Two toothed belts in series drive a robot's tool flange, and this shaft links them. It turns at up to 2150 rpm, both ways, inside a closed cover.

Along the shaft, from the rear end of the bearing housing:
- two 608 bearings (8 mm bore), at 0 to 7 and 13 to 20
- a 0.5 mm spacer
- the driven pulley, 20.5 to 33, with a belt pull of up to 100 N
- the driving pulley, 33 to 45.5, with up to 270 N

Both pulleys have an 8 mm bore and a keyway for a 3 x 3 x 10 key. The bearings' inner rings are bonded on with retaining compound, and everything is threaded on from the front. The torque is 1.3 N m at peak. Make 300 a year.

Everything on this shaft has an 8 mm bore, so it is one plain diameter with a head. The head, 10 mm across and 2 thick, bears on the rear bearing's inner ring and stops the shaft from pulling through. From there 45.5 mm of length carries bearings, spacer and pulleys up to the end.

The diameter is ground to 7.98 mm: it slides through both bearings and leaves a thin, even film for the compound.

Two keyseats, 3 wide and 1.8 deep, lie in line under the pulleys, so one milling set-up cuts both. The rear end of the first is the weakest place. There the belts bend the shaft with 270 × 17.5 + 100 × 5 = 5.2 N m. The notched section has about 36 mm³, which gives 145 MPa at peak. C45 carries that unhardened.

It is turned from bar, milled, ground and blackened.

CAD program (build123d, mm):

```python
"""Intermediate shaft. Its axis is z, toward the front; the rear end of the bearing housing lies at z = -16."""

from build123d import *

X = Vector(1, 0, 0)
Z = Vector(0, 0, 1)
CUT, MIDDLE = Mode.SUBTRACT, [(0, 0)]
LEAD_IN = 0.5
BEARING_PLAY = 0.02
KEYS = {8: (3, 1.2), 10: (3, 1.2), 14: (5, 2), 19: (6, 2.5), 22: (6, 2.5)}  # parallel keys by shaft: width, height above the shaft
KEY_L = 10


def seat(origin, normal, x=X):
    return Plane(origin=origin, x_dir=x, z_dir=normal)


THIN_FLOOR = 52
PULLEY_W = 12.5
J6_BELT_A_Y = 62.75
J6_BELT_B_Y = 75.25
IDLER = dict(t=4, body=27, length=16, hole=30)
BEARING_608 = (8, 22, 7)


def outline(corners):
    """A sketch through corners (u, v) or (u, v, radius)."""
    if sum(a[0] * b[1] - a[1] * b[0] for a, b in zip(corners, corners[1:] + corners[:1])) < 0:
        corners = corners[::-1]
    with BuildSketch(mode=Mode.PRIVATE) as sketch:
        Polygon(*[c[:2] for c in corners], align=None)
        for c in corners:
            if len(c) > 2 and c[2]:
                fillet(sketch.vertices().sort_by_distance((c[0], c[1], 0))[0], c[2])
    return sketch.sketch


def turned(profile, plane=Plane.XY, mode=Mode.ADD, at=MIDDLE):
    """A profile of (radius, z) revolved about the plane's normal."""
    with BuildPart(mode=Mode.PRIVATE) as solid:
        revolve(Plane.XZ * outline(profile), Axis.Z)
    with Locations(*[plane.location * Pos(u, v) for u, v in at]):
        add(solid.part, mode=mode)


def key_plane(shaft, z):
    """The floor of a keyseat on +x."""
    w, h = KEYS[shaft]
    return seat((shaft / 2 + h - w, 0, z), X, Z)


def key_shape(plane, width, mode=Mode.ADD):
    with BuildSketch(mode=Mode.PRIVATE) as sketch:
        SlotOverall(KEY_L, width)
    extrude(plane * sketch.sketch, amount=width, dir=plane.z_dir, mode=mode)


def stepped(start, steps, bore=0):
    """A shaft from z = start with both ends chamfered."""
    profile, z = [(bore / 2, start), (steps[0][0] / 2 - LEAD_IN, start)], start + LEAD_IN
    for d, end in steps:
        profile += [(d / 2, z), (d / 2, end)]
        z = end
    turned(profile[:-1] + [(d / 2, z - LEAD_IN), (d / 2 - LEAD_IN, z), (bore / 2, z)])


IDLER_KEYS = [key_plane(BEARING_608[0], y - THIN_FLOOR) for y in (J6_BELT_A_Y, J6_BELT_B_Y)]
IDLER_SHAFT_Z = (-IDLER["length"] - 2, J6_BELT_B_Y + PULLEY_W / 2 - THIN_FLOOR)

with BuildPart() as shaft:
    stepped(IDLER_SHAFT_Z[0], [(10, -IDLER["length"]), (BEARING_608[0] - BEARING_PLAY, IDLER_SHAFT_Z[1])])
    for plane in IDLER_KEYS:
        key_shape(plane, KEYS[BEARING_608[0]][0], CUT)

result = shaft.part
```
